A truck winch stands on two long feet, which also tie its two end housings together; this is one foot. Measured from the winch's middle and from the mounting face, each housing has 3/4-10 tapped holes at 266.1 and 335.9 mm out and 54 mm up, in a flat vertical pad 70 mm high centred on them. The screws carry 32.2 mm lock washers. At 89 kN of rope pull, one housing can put 41 kN square to its pad and 23 kN up or down into the foot.

The drum's flanges turn 2.9 mm inside the plane of the pads, and the gearbox passes 10.8 mm under the mounting face, so nothing may project past either plane. The body builder drills the foot on fitting and bolts it down close beside the housings. It must be 1,050 to 1,300 mm long and stand road salt. The shop needs 600 a year.

The foot needs one upright face for the pads and one flat face for the vehicle, which is what a rolled angle gives. I use S355, 88.9 × 76.2 × 12.7 mm, sawn to 1,168.4 mm, drilled and painted.

The 88.9 mm leg stands upright. It ends 34.9 mm above the holes, so it covers the 70 mm pad almost exactly. The other leg points away from the drum and leaves about 45 mm of flat, between the root fillet of about 10 mm and its rounded toe, for the builder's bolts. Nothing projects past the pad plane or below the mounting face.

The four holes are 20.5 mm, giving 1.45 mm of play on 19.05 mm screws to take up casting and drilling errors. A washer's lower edge stays 25 mm above the other leg, which leaves room for a socket. The section isn't meant to span freely, so the bolts beside the housings matter.

CAD program (CadQuery, mm):

```python
"""Angle."""

import cadquery as cq

IN = 25.4
UNC_34 = (19.05, IN / 10, 16.5, 20.5)
ANGLE_L, ANGLE_H, ANGLE_W, ANGLE_T, TOE_R = 46 * IN, 3.5 * IN, 3 * IN, 0.5 * IN, 8  # the rolled stock's root fillet, about 10 mm, isn't drawn
ANGLE_DROP = 54
BOLT_MID, BOLT_PITCH = 301, 2.75 * IN
BOLT_X = (BOLT_MID - BOLT_PITCH / 2, BOLT_MID + BOLT_PITCH / 2)
SIDES = (-1, 1)

angle = (
    cq.Workplane("YZ")
    .polyline([(0, 0), (ANGLE_W, 0), (ANGLE_W, ANGLE_T), (ANGLE_T, ANGLE_T), (ANGLE_T, ANGLE_H), (0, ANGLE_H)])
    .close()
    .extrude(ANGLE_L / 2, both=True)
    .edges(
        cq.selectors.NearestToPointSelector((0, ANGLE_W, ANGLE_T))
        + cq.selectors.NearestToPointSelector((0, ANGLE_T, ANGLE_H))
    )
    .fillet(TOE_R)
)
angle = (
    angle.copyWorkplane(cq.Workplane("XZ", origin=(0, 0, ANGLE_DROP)))
    .pushPoints([(s * x, 0) for s in SIDES for x in BOLT_X])
    .hole(UNC_34[3])
)

result = angle
```
